- Skid under the last link of a snake robot, for when it drags over the edges of timber and concrete.
- Datum: below the last axle's centre, on the flat underside of a metal block; x forward.
- The block runs from x -28 to 47 and is 49 mm wide. A pocket 37 mm wide, open below, takes up its middle from x -20 to 40. Two M3 threads, 7.5 mm deep, are at x 28, y ±21.3.
- Fork cheeks stand on both sides up to x 16, with 49.4 mm between them, and reach lower than the block. At x -4 a clinch nut 6.3 mm across stands 1.5 mm out of each cheek's inner face, with its middle 6.75 mm below the block. The skid goes on from below, past these nuts.
- A floor sensor looks down from x -30 to -18 and must see freely. Its thin lead leaves forward and turns up into the pocket at about x -13.
- In front, another fork's web begins at x 47.25 and reaches 11 mm below the block.
- The floor is 33 mm below the block.
- It carries up to 20 N while sliding, and knocks. Dry grit.
- Two a year.

The part has to slide and wear, so I choose acetal, which is slippery and tough, and rout it from 4 mm sheet. Over the block's pocket it spans 37 mm. Even if a strip only 20 mm wide bears the 20 N in the middle, the stress is (20 x 37 / 4) / (20 x 4² / 6) = 3.5 MPa, and acetal yields at about 65 MPa.

The outline follows the neighbours. It starts at x -11, which leaves the sensor 7 mm clear and its lead room to turn up. As far as x 17 it is 46 mm wide and passes between the fork cheeks with 1.7 mm a side. On its way in it has no more than 0.2 mm a side between the clinch nuts, so the 46 mm must not come out oversize. Once it is up, its bevel clears them by over 1 mm. Beyond their noses it widens to 56 mm, and it ends at x 46, just short of the front fork.

All lower edges have a 2 mm bevel, so that the plate rides up on an edge instead of catching on it. That still leaves 29 mm to the floor. Behind x 12 the fork cheeks reach lower than the plate, so there it meets only what comes up between them. In front, the other fork's web reaches 7 mm lower than the plate. When the robot backs, an edge that slides along the plate runs against that web, and the plate can't lift the link over it: the robot must raise its tail there.

Two countersunk M3x10 screws hold it, with their heads 0.5 mm below the sliding face. The countersinks are 7.7 mm wide and about 2.2 mm deep, and leave 1.8 mm of plastic beneath. The screws reach 6.5 mm into the 7.5 mm threads.

Flush heads would leave nothing for wear: as soon as the acetal wore, the steel would stand out and catch. Sunk as they are, the heads stay clear until 0.5 mm has worn off the face, and the plate must be renewed before then.

CAD program (build123d, mm):

```python
"""Tail guard."""

from build123d import *

CLEAR = {2: 2.2, 2.5: 2.7, 3: 3.4, 4: 4.5}
SINK_D = 6.72  # countersink for ISO 10642 M3
HEAD_SUNK = 0.5  # depth of the heads below the sliding face, for wear; at 90 degrees the countersink is as much wider a side
GUARD_T = 4
GUARD_BEVEL = 2
PROPS = [(20, 21.3), (20, -21.3)]
TAIL_GUARD, TAIL_GUARD_SCREWS = [(-11, 23), (17, 23), (22, 28), (46, 28)], [(28, y) for _, y in PROPS]


def both_sides(upper):
    """A closed outline, anticlockwise, from the points of its upper half in order of rising x."""
    return [(x, -y) for x, y in upper] + upper[::-1]


def tail_guard_plan():
    with BuildSketch() as plan:
        Polygon(*both_sides(TAIL_GUARD), align=None)
        fillet(plan.vertices(), 3)
    return plan.sketch


def guard(plan, screw_holes):
    """A skid plate with its upper face on z = 0."""
    with BuildPart(mode=Mode.PRIVATE) as plate:
        extrude(plan, amount=-GUARD_T)
        chamfer(plate.edges().group_by(Axis.Z)[0], GUARD_BEVEL)
        with Locations(*[Location((x, y, -GUARD_T), (180, 0, 0)) for x, y in screw_holes]):
            CounterSinkHole(CLEAR[3] / 2, SINK_D / 2 + HEAD_SUNK, counter_sink_angle=90)
    return plate.part


with BuildPart() as part:
    add(guard(tail_guard_plan(), TAIL_GUARD_SCREWS))

result = part.part
```
